Behind a servo motor's housing, this shield holds bearing, brake, resolver and connectors; 10,000 a year, IP54, 175 N on the bearing, 8 Nm from the brake. With z back from the motor's flange, it meets the housing at 83 (84 sleeve with an O-ring, to 102, 3 mm pin at 24, -39), a 65 mm brake at 140 (four M4, 68 circle, and a 35 pilot that reaches 143 in the bearing's bore and stops its ring), a 35 x 11 bearing at 143 (plate with three M3, 41 circle), a 52.4 resolver flange at 162 (three M3 clamps, radius 29) and a cover at 183 (80 spigot with an O-ring, four M4, 87 circle), and M5 tie screws pass at ±39, ±24. Connectors sit 47 above the axis at x -17.5, z 151.5 and x 17.5, z 169, with M3 screws 22 apart and 16 mm lead holes, or a terminal box on four M4 at x ±33.5, z 137 and 179; leads pass the brake at radius 35, the motor's at the top and the brake's own socket at 207 degrees, counted from +x over the top, and one M4 screw takes the earth.

One wall across the casting, from 140 to 145, does most of the work: the brake screws against its front, and the bearing's hub grows from its back. Thick shoulders round the tie screws call for A356 from a gravity die. Its outside is drafted both ways from just behind the connector pad's front edge, and two cores form the rooms before and behind the wall.

Bearing bore and resolver seat both open to the rear, so one setting can bore them in line. The hub ends at 153.8, which leaves the bearing's ring 0.2 proud for the plate to clamp. Two curved windows, 7 wide, let the leads through the wall at radius 35. The pad is milled flat at 47, with a shallow recess round each lead hole for a bush. It is 74 wide to reach the terminal box's threads, whose wall is only about 1 mm at the drafted rear end.

The part in build123d (millimetres):

```python
"""Rear shield."""

import math
from functools import cache
from build123d import *

REAR_SEAM = 83
COLLAR_END = 96
PAD_FRONT = 133
REAR_FACE = 183
FLANGE_W = 89
SHOULDER_R = 6
DRAFT = 0.6  # on the shield's outside
STOCK = 1  # left on the casting for machining
EDGE = 0.5  # lead-in chamfer
RING_LEAD_L = 1.2  # the mouth of a bore that an O-ring enters, at 20 degrees
RING_LEAD = RING_LEAD_L * math.tan(math.radians(20))
SLEEVE_D = 84
SLEEVE_REAR = 102
TIE_X, TIE_Y = 39, 24
TIE_HOLE = 5.3
TIE_PLACES = [(sx * TIE_X, sy * TIE_Y) for sx, sy in ((1, 1), (-1, 1), (-1, -1), (1, -1))]
PIN_PLACE = (TIE_Y, -TIE_X)  # clocks the shield to the housing
PIN_D = 3
PIN_L = 10
REAR_BEARING = dict(bore=15, outside=35, width=11, corner=0.6, lands=(21.7, 29.4), balls=8, ball=6)
REAR_BEARING_Z = 143
REAR_BEARING_END = REAR_BEARING_Z + REAR_BEARING["width"]
REAR_PLAY = 0.02  # a push fit; the bearing plate clamps the ring against the brake's pilot
PLATE_NIP = 0.2  # the outer ring stands this far out of its hub
PLATE_SCREWS = 3
PLATE_CIRCLE = 41
PLATE_THREAD = 3
PLATE_DEPTH = 7
REAR_HUB_END = REAR_BEARING_END - PLATE_NIP
REAR_W = 89
REAR_RIB_W = 63.5
REAR_LOBE_D = 101.5
REAR_DIAGONAL = 95  # across the filled valleys
COLLAR_STEP = 0.6
RISER_W = 59.5
RISER_R = 2
PAD_W = 74
PAD_TOP = 47
PAD_EAR = (41.5, 38.5)  # underside at the edge and at the root
PAD_EDGE_R = 1.2
PAD_HOLES = [(sx * 33.5, z) for sx in (1, -1) for z in (PAD_FRONT + 4, REAR_FACE - 4)]  # M4, for a terminal box
PAD_THREAD = 4
PARTING_Z = PAD_FRONT + 1.5
BRAKE_ROOM_D = (82, 79)
REAR_ROOM_D = (77.6, 78.8)
WALL_Z = (140, 145)  # the inner wall
SPOT_FACE_D, BRAKE_SCREW_Z = 9, WALL_Z[1] - 0.5
WINDOW_R, WINDOW_W = 35.2, 7  # ways through the inner wall
DUCT_WINDOW_ARC, BRAKE_WINDOW_ARC = 56, 8
EARTH_R, EARTH_ANGLE, EARTH_Z = 33.8, 184, 152
EARTH_FACE_L = 3  # the bare seat runs on under the terminal's shank
EARTH_THREAD, EARTH_DEPTH = 4, 7.5
COVER_REGISTER_D = 80
COVER_SPIGOT_L = 6
COVER_SCREW_CIRCLE, COVER_THREAD, COVER_DEPTH = 87, 4, 8
BRAKE_CIRCLE = 68
BRAKE_HOLE = 4.5
BRAKE_SEAT_D = 77
BRAKE_OUTLET = (207, 124)  # angle, and z where the arm with its socket starts
RESOLVER_Z = 162
RESOLVER_D = 52.4
RESOLVER_FLANGE_T = 4
SEAT_TOP = RESOLVER_Z + RESOLVER_FLANGE_T - 0.3  # the clamps stand on their heels here
SEAT_D = (49.4, 57.5)
CLAMP_R, CLAMP_ANGLES, CLAMP_THREAD, CLAMP_DEPTH = 29, (30, 150, 270), 3, 9
CONNECTOR_X = 17.5
POWER_Z, SIGNAL_Z = 151.5, 169
POWER_AT, SIGNAL_AT = (-CONNECTOR_X, POWER_Z), (CONNECTOR_X, SIGNAL_Z)
WIRE_HOLE = 16
BUSH_FLANGE = (18.5, 1)
FOOT_PITCH, FOOT_THREAD, FOOT_DEPTH = 22, 3, 5.3
LOW = (Align.CENTER, Align.CENTER, Align.MIN)
HIGH = (Align.CENTER, Align.CENTER, Align.MAX)
TAP_DRILL = {3: 2.5, 4: 3.3, 5: 4.2}
TAP_PITCH = {3: 0.5, 4: 0.7, 5: 0.8}
DRILL_POINT = 140


def polar(radius, angle):
    return radius * math.cos(math.radians(angle)), radius * math.sin(math.radians(angle))


def ring_of(diameter, count, start=45):
    return [polar(diameter / 2, start + 360 / count * k) for k in range(count)]


def half_section(points, rounds=()):
    """A section (radius, z) to revolve about z; rounds: (index of a point, radius)."""
    with BuildSketch(Plane.XZ) as section:
        with BuildLine():
            Polyline(*points, close=True)
        make_face()
        for index, radius in rounds:
            fillet(section.vertices().sort_by_distance((*points[index], 0))[0], radius)
    return section.sketch


def drill_depth(thread, depth):
    """The full diameter of a tap drill goes 1.6 pitches past the thread."""
    return round(depth + 1.6 * TAP_PITCH[thread], 1)


def drill_tip(diameter):
    return diameter / 2 / math.tan(math.radians(DRILL_POINT / 2))


@cache
def blind_hole(diameter, depth, thread=False):
    """A drilled or tapped hole with a chamfered mouth, from z = 0 down."""
    core = TAP_DRILL[diameter] if thread else diameter
    bottom = drill_depth(diameter, depth) if thread else depth
    r = diameter / 2
    wall = [(r, -depth), (core / 2, -depth), (core / 2, -bottom)] if thread else [(r, -depth)]
    with BuildPart() as hole:
        revolve(half_section([(0, 0), (r + 0.3, 0), (r, -0.3), *wall, (0, -bottom - drill_tip(core))]), Axis.Z)
    return hole.part


def facing_front(z):
    return Plane((0, 0, z), x_dir=(1, 0, 0), z_dir=(0, 0, -1))


def places(plane, points):
    """Places on a plane square to the axis, given by their x and y in the motor."""
    return [Location(Plane((x, y, plane.origin.Z), x_dir=(1, 0, 0), z_dir=plane.z_dir)) for x, y in points]


def on_pad(x, z, lift=0):
    return Location(Plane((x, PAD_TOP + lift, z), x_dir=(1, 0, 0), z_dir=(0, 1, 0)))


def foot_screws(x, z):
    return [(x + sx * FOOT_PITCH / 2, z + sz * FOOT_PITCH / 2) for sx, sz in ((1, 1), (-1, 1), (-1, -1), (1, -1))]


def on_circle(vertices, diameter):
    return [v for v in vertices if abs(math.hypot(v.X, v.Y) - diameter / 2) < 0.01]


def drafted(outline, length, angle=DRAFT):
    """An outline drawn out along z, narrowing by the draft angle."""
    base = Plane((0, 0, outline.vertices()[0].Z), z_dir=(0, 0, math.copysign(1, length)))
    with BuildPart() as prism:
        extrude(outline, abs(length), dir=base.z_dir)
        draft(prism.faces().sort_by(Axis.Z)[1:-1], base, angle)
    return prism.part


REAR_BORE = REAR_BEARING["outside"] + REAR_PLAY
PLATE_PLACES = ring_of(PLATE_CIRCLE, PLATE_SCREWS, 90)


def register_section(face, end, diameter):
    """What a boring tool takes for a register that starts at a face, with its lead-in."""
    way = 1 if face > end else -1
    r = diameter / 2
    return [(0, end), (r, end), (r, face - way * RING_LEAD_L), (r + RING_LEAD, face), (FLANGE_W, face), (FLANGE_W, face + way * 2), (0, face + way * 2)]


def rear_outline(step=0, pad=False):
    """The rear shield at its parting: the cross with filled valleys, and a square riser on top."""
    rib, lobe, fill = REAR_RIB_W - 2 * step, REAR_LOBE_D - step, (REAR_DIAGONAL / 2 - step) * math.sqrt(2)
    inner = RISER_W / 2 - 1
    with BuildSketch(Plane.XY.offset(PARTING_Z)) as outline:
        Rectangle(REAR_W, rib)
        Rectangle(rib, REAR_W / 2, align=(Align.CENTER, Align.MAX))
        Circle(lobe / 2, mode=Mode.INTERSECT)
        fillet(on_circle(outline.vertices(), lobe), SHOULDER_R - step)
        corner = [(fill - inner, inner), (inner, fill - inner), (-inner, fill - inner), (inner - fill, inner)]
        Polygon(*corner, *[(-x, -y) for x, y in corner], align=None)
        if pad:
            add(pad_outline())
        else:
            RectangleRounded(RISER_W, REAR_W / 2, RISER_R, align=(Align.CENTER, Align.MIN))
        fillet([v for v in outline.vertices() if abs(abs(v.X) + abs(v.Y) - fill) < 0.01], 1.2)
    return outline.sketch


def pad_outline():
    """The connector pad with its two ears; its top carries stock, and more for the draft."""
    edge, root, top = PAD_W / 2, RISER_W / 2, PAD_TOP + 1.6 * STOCK
    side = [(root, PAD_EAR[1] - 5), (root, PAD_EAR[1]), (edge, PAD_EAR[0]), (edge, top)]
    with BuildSketch() as pad:
        Polygon(*side, *[(-x, y) for x, y in reversed(side)], align=None)
        fillet([v for v in pad.vertices() if abs(v.X) > root + 1], PAD_EDGE_R)
    return pad.sketch


def front_core_section():
    """What the front die forms inside: the brake's room and the rear bearing's bore"""
    bore, floor, end = REAR_BORE / 2 - STOCK, WALL_Z[0] - STOCK, REAR_HUB_END + STOCK
    return half_section([
        (0, REAR_SEAM - STOCK), (BRAKE_ROOM_D[0] / 2, REAR_SEAM - STOCK), (BRAKE_ROOM_D[1] / 2, floor), (bore + 0.2, floor), (bore - 0.4, end), (0, end),
    ], rounds=[(2, 1)])


@cache
def rear_core():
    """What the rear die forms inside: the room round the bearing hub, the resolver's seat and their bosses"""
    wall, top, hub, end = WALL_Z[1], SEAT_TOP + STOCK, REAR_BORE / 2 + 2.8, REAR_HUB_END + STOCK
    inside, outside, ledge = SEAT_D[0] / 2 - STOCK / 2, SEAT_D[1] / 2, RESOLVER_D / 2 - STOCK
    with BuildPart() as core:
        revolve(half_section([
            (0, end), (hub, end), (hub + 0.3, wall), (inside - 0.5, wall), (inside + 0.1, RESOLVER_Z + STOCK), (ledge - 0.1, RESOLVER_Z + STOCK),
            (ledge + 0.1, top), (outside - 0.2, top), (outside + 0.4, wall), (REAR_ROOM_D[0] / 2, wall), (REAR_ROOM_D[1] / 2, REAR_FACE + STOCK), (0, REAR_FACE + STOCK),
        ], rounds=[(2, 1), (3, 1), (8, 1), (9, 1)]), Axis.Z)
        with BuildSketch(Plane.XY.offset(wall - 1)):
            with PolarLocations(inside - 2, PLATE_SCREWS, 90):
                Rectangle(7, 7)
        extrude(amount=end - wall + 1, taper=2, mode=Mode.SUBTRACT)
        for angle in CLAMP_ANGLES:
            with BuildSketch(Plane.XY.offset(wall - 1)):
                with Locations(polar(CLAMP_R + 0.6, angle)):
                    Circle(3.7)
            extrude(amount=top - wall + 1, taper=1.2, mode=Mode.SUBTRACT)
        with BuildSketch(Plane.XY.offset(wall - 1)):
            with Locations(polar(EARTH_R, EARTH_ANGLE)):
                RectangleRounded(15, 9, 1.5, rotation=EARTH_ANGLE)
        extrude(amount=EARTH_Z + STOCK - wall + 1, taper=2, mode=Mode.SUBTRACT)
        with BuildSketch(Plane.XY.offset(wall + 1)):
            for angle, arc in ((90, DUCT_WINDOW_ARC), (BRAKE_OUTLET[0], BRAKE_WINDOW_ARC)):
                SlotArc(Edge.make_circle(WINDOW_R, start_angle=angle - arc / 2, end_angle=angle + arc / 2), WINDOW_W)
        extrude(amount=WALL_Z[0] - STOCK - wall - 1, taper=2)
    return core.part


@cache
def rear_shield_blank():
    """The outside of the casting, drafted both ways from just behind the pad's front edge."""
    with BuildPart() as lip:
        add(drafted(pad_outline().moved(Location((0, 0, PARTING_Z))), PAD_FRONT - PARTING_Z))
        fillet(lip.faces().sort_by(Axis.Z)[0].edges().filter_by(lambda e: e.center().Y > PAD_EAR[0] - 1), PAD_EDGE_R)
    with BuildPart() as blank:
        add(drafted(rear_outline(COLLAR_STEP), REAR_SEAM - STOCK - PARTING_Z))
        add(drafted(rear_outline(), COLLAR_END - PARTING_Z))
        add(drafted(rear_outline(pad=True), REAR_FACE + STOCK - PARTING_Z))
        add(lip.part)
    return blank.part


@cache
def rear_shield_casting():
    with BuildPart() as casting:
        add(rear_shield_blank())
        revolve(front_core_section(), Axis.Z, mode=Mode.SUBTRACT)
        add(rear_core(), mode=Mode.SUBTRACT)
    return casting.part


REAR_REGISTER_Z = SLEEVE_REAR + 0.5
COVER_REGISTER_Z = REAR_FACE - COVER_SPIGOT_L - 0.5
WIRE_HOLE_END = 28.5
EARTH_AT = polar(EARTH_R, EARTH_ANGLE)
EARTH_FACES = [EARTH_AT, tuple(a + b for a, b in zip(EARTH_AT, polar(EARTH_FACE_L, EARTH_ANGLE - 90)))]


@cache
def make_rear_shield():
    bore, seat, room = REAR_BORE / 2, RESOLVER_D / 2, SEAT_D[0] / 2
    with BuildPart() as shield:
        add(rear_shield_casting())
        revolve(half_section(register_section(REAR_SEAM, REAR_REGISTER_Z, SLEEVE_D)), Axis.Z, mode=Mode.SUBTRACT)
        revolve(half_section([
            (0, WALL_Z[0] - 2), (BRAKE_SEAT_D / 2, WALL_Z[0] - 2), (BRAKE_SEAT_D / 2, WALL_Z[0]), (bore + EDGE, WALL_Z[0]), (bore, WALL_Z[0] + EDGE), (bore, REAR_HUB_END), (0, REAR_HUB_END),
        ]), Axis.Z, mode=Mode.SUBTRACT)
        revolve(half_section(register_section(REAR_FACE, COVER_REGISTER_Z, COVER_REGISTER_D)), Axis.Z, mode=Mode.SUBTRACT)
        revolve(half_section([
            (0, REAR_HUB_END), (room, REAR_HUB_END), (room, RESOLVER_Z), (seat, RESOLVER_Z), (seat, SEAT_TOP - 0.3), (seat + 0.3, SEAT_TOP),
            (CLAMP_R + 5, SEAT_TOP), (CLAMP_R + 5, SEAT_TOP + 2), (0, SEAT_TOP + 2),
        ]), Axis.Z, mode=Mode.SUBTRACT)
        with Locations((0, PAD_TOP, PAD_FRONT - 1)):
            Box(PAD_W + 2, 3, REAR_FACE, align=(Align.CENTER, Align.MIN, Align.MIN), mode=Mode.SUBTRACT)
        with Locations(on_pad(*POWER_AT), on_pad(*SIGNAL_AT)):
            Cylinder(WIRE_HOLE / 2, PAD_TOP - WIRE_HOLE_END, align=HIGH, mode=Mode.SUBTRACT)
            Cylinder(BUSH_FLANGE[0] / 2, BUSH_FLANGE[1], align=HIGH, mode=Mode.SUBTRACT)
        with Locations(*[on_pad(*p) for p in foot_screws(*POWER_AT) + foot_screws(*SIGNAL_AT)]):
            add(blind_hole(FOOT_THREAD, FOOT_DEPTH, True), mode=Mode.SUBTRACT)
        with Locations(*[on_pad(*p) for p in PAD_HOLES]):
            CounterSinkHole(PAD_THREAD / 2, PAD_THREAD / 2 + 0.3, PAD_TOP - PAD_EAR[1], 90)
        with Locations(*[(x, y, REAR_FACE) for x, y in TIE_PLACES]):
            Cylinder(TIE_HOLE / 2, REAR_FACE - REAR_SEAM, align=HIGH, mode=Mode.SUBTRACT)
        with Locations(*places(facing_front(REAR_SEAM), [PIN_PLACE])):
            add(blind_hole(PIN_D, PIN_L / 2), mode=Mode.SUBTRACT)
        with Locations(*[(x, y, REAR_FACE) for x, y in ring_of(COVER_SCREW_CIRCLE, 4)]):
            add(blind_hole(COVER_THREAD, COVER_DEPTH, True), mode=Mode.SUBTRACT)
        with Locations(*[(*polar(CLAMP_R, a), SEAT_TOP) for a in CLAMP_ANGLES]):
            add(blind_hole(CLAMP_THREAD, CLAMP_DEPTH, True), mode=Mode.SUBTRACT)
        with Locations(*[(x, y, REAR_HUB_END) for x, y in PLATE_PLACES]):
            add(blind_hole(PLATE_THREAD, PLATE_DEPTH, True), mode=Mode.SUBTRACT)
        with Locations(*[(x, y, BRAKE_SCREW_Z) for x, y in ring_of(BRAKE_CIRCLE, 4)]):
            Cylinder(SPOT_FACE_D / 2, REAR_FACE - BRAKE_SCREW_Z, align=LOW, mode=Mode.SUBTRACT)
            Cylinder(BRAKE_HOLE / 2, BRAKE_SCREW_Z - WALL_Z[0] + STOCK, align=HIGH, mode=Mode.SUBTRACT)
        with Locations(*[(x, y, EARTH_Z) for x, y in EARTH_FACES]):
            Cylinder(SPOT_FACE_D / 2, REAR_FACE - EARTH_Z, align=LOW, mode=Mode.SUBTRACT)
        with Locations((*EARTH_AT, EARTH_Z)):
            add(blind_hole(EARTH_THREAD, EARTH_DEPTH, True), mode=Mode.SUBTRACT)
    return shield.part


result = make_rear_shield()
```
